Design the piece that ties two thrust ribs together at one end. The ribs stand on the hollow side of a curved steel shoe and hold the pin of a hydraulic cylinder's rod between them.

- Ribs: 20 mm thick, 52 mm apart, ending square 150 mm above and below the pin's height.
- At that end their edges run from 90 mm inside the outer face of the shoe's crown to the shoe. The shoe's inside has a radius of 585 mm, and its crown is 15 mm thick.
- The rod pushes with 78 kN, shared by both ribs. Friction in its sliding bearing can press one rib sideways with about 8 kN.
- The shoe carries two such pairs. Each pair needs one piece above and one below, 20 a year in all.
- Sewage and grit collect here.

Sideways force on one rib should reach the other, so a plate across their ends is enough. It is S355, laser-cut, welded on and painted.

The plate is 72 mm wide, while the ribs measure 92 mm over their outer faces. Its edges therefore end in the middle of each rib and leave a 10 mm ledge for a fillet weld on both sides. It starts flush with the ribs' ends at 90 mm and is 42.7 mm long, so its outer edge stops 10 mm short of the shoe's curve. A square cut does there, because the weld to the ribs does the work.

The sewage and grit ask for that gap. A square plate that runs on to the shoe, 52.7 mm long, leaves a wedge against it, 2.7 mm wide at the ribs' ends and closed at the outer edge, which paint can't reach, and as the lower cap it shuts the floor of the pocket between ribs and shoe. Cut 10 mm shorter, the plate leaves a slot between the ribs, 10 mm wide along the plate at its outer edge and 12.7 mm at the ribs' ends, which paint reaches and through which the pocket drains.

With 10 mm of thickness the section is 427 mm². If two caps share 8 kN, each sees 4,000 / 427 = 9 MPa. One plain rectangle fits all four places.

The part in FreeCAD (millimetres):

```python
"""Rib cap, drawn as the upper one lies.

The origin is midway between the ribs on their upper ends, 150 mm above the pin and 90 mm inside the outer face of the shoe's crown; x runs toward the shoe and z up.
"""

import math
import FreeCAD as App
import Part
from FreeCAD import Vector

SHOE_R = 600
SHOE_T = 15
RIB_T = 20
RIB_H = 150
RIB_TIP = -90
RIB_GAP = 52
RIB_CAP_T = 10
RIB_CAP_DRAIN = 10  # the cap ends this far short of the shoe, so the pocket behind the pin drains


def shoe_x(z, depth=0):
    """Where the inside of a shoe, or an arc that much further in, lies at height z."""
    return math.sqrt((SHOE_R - SHOE_T - depth) ** 2 - z**2) - SHOE_R


length = shoe_x(RIB_H + RIB_CAP_T) - RIB_CAP_DRAIN - RIB_TIP
width = RIB_GAP + RIB_T
cap = Part.makeBox(length, width, RIB_CAP_T, Vector(0, -width / 2, 0))

result = cap
Part.show(result)
```
